An aluminium robot arm is screwed to its elbow drive by three groups of six M10 socket screws. Each screw is tightened to 38 kN, and something must spread that force over the soft casting.

Datum: the elbow axis, with x outward through the middle of a group.
- Screws at radius 78, at ±7.5° and ±22.5°, and at radius 58, at ±10°. Heads are 16 mm across; the arm's holes are 11 mm.
- Each group sits on the flat floor of a milled pocket with corners at (45, ±18), radius 12; (76, ±50), radius 11; and (93, 0), radius 60.
- Keep the mean pressure on the casting below 130 MPa.
- The joint reverses at every move and must not lose preload.
- 900 a year.

A bare M10 head bears on a ring from 11 to 16 mm, 106 mm², so 38 kN would press the aluminium with 358 MPa. One plate under all six heads uses the whole pocket floor instead.

Its outline follows the pocket with a 0.5 mm gap all round. Less six 11 mm holes, about 2,090 mm² remain, and 6 × 38 = 228 kN gives 109 MPa.

The heads still press the plate itself with 358 MPa, so it is cut from 450 HB wear steel, which they do not dent. The plate is 8 mm thick, to carry the force out between and beyond the heads.

This steel is sold hard and flat. The laser cuts outline and holes in one pass, and nothing is machined or heat-treated afterwards.

The part in CadQuery (millimetres):

```python
"""Elbow load plate."""

import math
import cadquery as cq

CLEARANCE = 11
LOAD_PLATE = 8  # hard plates spread the screws' preload, 55 kN at the shoulder and 38 kN at the elbow, to about 100 MPa on the casting
ELBOW_ROWS = ((78, (-22.5, -7.5, 7.5, 22.5)), (58, (10, -10)))
SCREW_POCKET = [(45, -18), (76, -50), (93, 0), (76, 50), (45, 18)]
GAP = 0.5  # between the plate and the pocket's wall


def polar(radius, angle):
    return radius * math.cos(math.radians(angle)), radius * math.sin(math.radians(angle))


result = (
    cq.Workplane("XY")
    .polyline(SCREW_POCKET)
    .close()
    .offset2D(-GAP, "intersection")
    .extrude(LOAD_PLATE)
    .edges("|Z and <X")
    .fillet(12 - GAP)
    .edges("|Z and (<Y or >Y)")
    .fillet(11 - GAP)
    .edges("|Z and >X")
    .fillet(60 - GAP)
    .faces(">Z")
    .workplane(origin=(0, 0, LOAD_PLATE))
    .pushPoints([polar(r, a) for r, angles in ELBOW_ROWS for a in angles])
    .hole(CLEARANCE)
)
```
